We need the intermediate shaft of a two-stage spur drive that rolls a welding robot's forearm. 1,000 a year.

Measure along the shaft from the front face of the front bearing, forward positive. A ring gear of module 0.8 and 217 teeth, with its anti-backlash gear, occupies +4 to +17.5 mm; its axis is 93.6 mm away. A wall stands at +18.5 mm. Two 12 × 24 × 6 mm ball bearings lie at −6 to 0 and −99.5 to −93.5 mm. The front one must locate the shaft both ways. A driven wheel with a 12.02 mm bore and a 4 mm keyway sits at −93.5 to −79 mm, and a loose tube of 13 mm bore fills the space ahead of it.

The shaft goes in from behind, through a 21 mm hole. It runs in grease at up to 900 rpm and passes 5 N m at peak, in both directions.

The centre distance leaves 17 teeth for this end: 2 × 93.6 / 0.8 − 217. That is about the fewest that a 20° hob cuts without undercut. The roots are only 11.6 mm across, so a separate pinion could not go over a 12 mm shaft. Teeth and shaft are therefore one piece of 16MnCr5, turned and hobbed. The teeth are case-hardened and the journal is ground.

The teeth run from 0 to +17.5 mm and are 15.2 mm over the tips, so they pass the 21 mm hole. Their rear ends form the shoulder for the front bearing. A circlip groove, 11.5 mm in diameter, lies right behind that bearing and locates it the other way. Torsion in the groove is 16 × 5,000 / (π × 11.5³) = 17 MPa. Bending is more, as the teeth overhang: they are pushed with 5,000 / (6.8 × cos 20°) = 782 N, 13.75 mm ahead of the bearing's middle, which makes 32 × 782 × 13.75 / (π × 11.5³) = 72 MPa. The groove's sharp corners raise that about threefold, to some 220 MPa; the quenched core bears about 400 MPa in rotary bending.

The rest is a plain 12 mm journal, so bearings, tube and wheel all slide on from the rear. A keyseat 4 mm wide and 10 mm long lies under the wheel, and the rear end has a lead-in.

The full depth of the gaps between the teeth ends at +4 mm, where the ring gear begins, and the gaps run out behind it. Kept right up to the front bearing, it would lie 0.2 mm below the journal, and the hob would cut that deep into the bearing's seat. The hob may be 40 mm in diameter at most: it then leaves the gaps at least 20 − √(20² − 4²) = 0.4 mm shallower at the shoulder, 0.2 mm clear of the seat. The model draws this run-out as a straight taper.

The model, in FreeCAD:

```python
"""J4 countershaft. Z runs forward along the shaft; the front face of the front bearing is at Z = 158."""

import math
import FreeCAD as App
import Part
from FreeCAD import Vector


def polar(radius, angle):
    return Vector(radius * math.cos(math.radians(angle)), radius * math.sin(math.radians(angle)), 0)


LEAD = 0.5  # lead-in chamfer
J4_COUNTER = (0.8, 17, 0.03)  # module, teeth, backlash


def turn(profile):
    """Revolves a profile of (diameter, height) about Z."""
    points = [Vector(d / 2, 0, z) for d, z in profile]
    face = Part.Face(Part.makePolygon(points + points[:1]))
    return face.revolve(Vector(0, 0, 0), Vector(0, 0, 1), 360)


def sleeve(inner, outer, start, end):
    return [(inner, start), (outer, start), (outer, end), (inner, end)]


def teeth(module, count, backlash):
    """Involute teeth of 20 degrees, the first on +X."""
    pitch = module * count / 2
    base, top, root = pitch * math.cos(math.radians(20)), pitch + module, pitch - 1.25 * module

    def involute(radius):
        angle = math.acos(min(base / radius, 1))
        return math.tan(angle) - angle

    def flank(radius, middle, side):
        half = (math.pi * module / 2 - backlash) / (2 * pitch) + involute(pitch) - involute(radius)
        return polar(radius, middle + side * math.degrees(half))

    low, step, edges = max(base, root), 360 / count, []
    radii = [low, low + 0.4 * (top - low), top]
    for k in range(count):
        a = k * step
        if root < base:
            edges.append(Part.LineSegment(flank(root, a, -1), flank(base, a, -1)).toShape())
        edges.append(Part.Arc(*[flank(r, a, -1) for r in radii]).toShape())
        edges.append(Part.Arc(flank(top, a, -1), polar(top, a), flank(top, a, 1)).toShape())
        edges.append(Part.Arc(*[flank(r, a, 1) for r in reversed(radii)]).toShape())
        if root < base:
            edges.append(Part.LineSegment(flank(base, a, 1), flank(root, a, 1)).toShape())
        edges.append(Part.Arc(flank(root, a, 1), polar(root, a + step / 2), flank(root, a + step, -1)).toShape())
    return Part.Face(Part.Wire(edges))


def keyseat(width, floor, start, end):
    """DIN 6885 seat on the +X side of a shaft."""
    r = width / 2
    a, b = Vector(floor, -r, start + r), Vector(floor, r, start + r)
    c, d = Vector(floor, r, end - r), Vector(floor, -r, end - r)
    outline = Part.Wire([
        Part.Arc(a, Vector(floor, 0, start), b).toShape(),
        Part.LineSegment(b, c).toShape(),
        Part.Arc(c, Vector(floor, 0, end), d).toShape(),
        Part.LineSegment(d, a).toShape(),
    ])
    return Part.Face(outline).extrude(Vector(2 * width, 0, 0))


COUNTER_BEARINGS, COUNTER_TEETH, COUNTER_KEY = (58.5, 152), (158, 175.5), (4, 3.5, 67, 77)
CIRCLIP_GROOVE = (11.5, COUNTER_BEARINGS[1] - 1.1, COUNTER_BEARINGS[1])
COUNTERSHAFT = [(0, COUNTER_BEARINGS[0]), (11, COUNTER_BEARINGS[0]), (12, COUNTER_BEARINGS[0] + LEAD),
                (12, COUNTER_TEETH[0]), (0, COUNTER_TEETH[0])]
# The floor of the gaps where a 40 mm hob runs out, drawn straight; it meets the roots, 11.6 across, 4 mm ahead of the shoulder
HOB_RUN_OUT = [(0, COUNTER_TEETH[0]), (12.4, COUNTER_TEETH[0]), (11.4, COUNTER_TEETH[0] + 5), (0, COUNTER_TEETH[0] + 5)]

shaft = turn(COUNTERSHAFT)
shaft = shaft.cut(turn(sleeve(CIRCLIP_GROOVE[0], 14, *CIRCLIP_GROOVE[1:])))
shaft = shaft.cut(keyseat(*COUNTER_KEY))

pinion = teeth(*J4_COUNTER).extrude(Vector(0, 0, COUNTER_TEETH[1] - COUNTER_TEETH[0]))
pinion.translate(Vector(0, 0, COUNTER_TEETH[0]))
pinion = pinion.fuse(turn(HOB_RUN_OUT))

result = shaft.fuse(pinion).removeSplitter()
Part.show(result)
```
